The radio in our palm-sized drone works at 2.4 GHz and needs an aerial that stays wholly inside the plastic canopy and reaches 20 m. Build volume is 200,000 a year.

Datum is the aerial's 0.6 mm solder hole, at the underside of the 0.8 mm board, z up. The body's centre is at x -2.3, y +7.45. The canopy's inner ceiling is 5.85 mm up there and falls away as a dome of 48 mm radius; its side walls stand about 8.6 mm from the centre at that level. The charge socket fills x -10.7 to -5.7 and y 5.65 to 9.25, up to z 3.7. Nothing may touch it. The aerial has to hold its shape in a crash with no other support.

A quarter wave at 2.4 GHz is about 31 mm, far more than the height available, so I fold it flat under the ceiling. Spring-hard phosphor bronze wire of 0.5 mm solders straight into the 0.6 mm hole and is strong enough to stand alone, in a crash too.

From the board's underside it rises 4.4 mm, then runs 10.5 mm in +y, 4.5 mm in -x and 11 mm back in -y. Three bends of 1.2 mm radius shorten the path, which comes to 28.9 mm. The last leg runs 0.95 mm to the side of the socket, and its end stays about 0.5 mm under the dome and 0.6 mm from the side wall. Folding costs some range against a straight wire, the more so with legs only 4.5 mm apart, and bronze conducts less well than copper, so the 20 m needs a test in the closed body. A wire bender makes it in one pass.

The crash sets both the wire and the fold. A fall of 1 m that the body stops in 2 mm means 500 g. The 0.044 g of folded wire then pulls with 0.22 N about 6.1 mm from the upright and loads it to about 110 MPa. Soft copper yields near 70 MPa and would bend out of shape, while spring-hard phosphor bronze stands over 500 MPa. It is no stiffer than copper, so it still dips in such a fall. A fold 9 mm wide would take the last leg over the socket with only 0.45 mm of air, and the leg would tap it. Beside the socket it can dip without touching it. A drop test must show that the wire keeps its shape and stays off the socket.

CAD program (build123d, mm):

```python
"""Antenna. A quarter wave at 2.4 GHz: it stands in the board and is folded under the crown."""

from build123d import *

BOARD_Z = 10.8
ANTENNA_D = 0.5  # spring-hard phosphor bronze; soft copper would bend in a crash
ANTENNA_Z, ANTENNA_LEGS, ANTENNA_BEND_R = 15.2, (10.5, 4.5, 11), 1.2  # the last leg runs beside the charge socket, not over it

first, second, third = ANTENNA_LEGS
height = ANTENNA_Z - BOARD_Z
with BuildPart() as wire:
    with BuildLine() as path:
        FilletPolyline((0, 0, 0), (0, 0, height), (0, first, height), (-second, first, height), (-second, first - third, height), radius=ANTENNA_BEND_R)
    with BuildSketch():
        Circle(ANTENNA_D / 2)
    sweep(path=path.wire())

result = wire.part
```
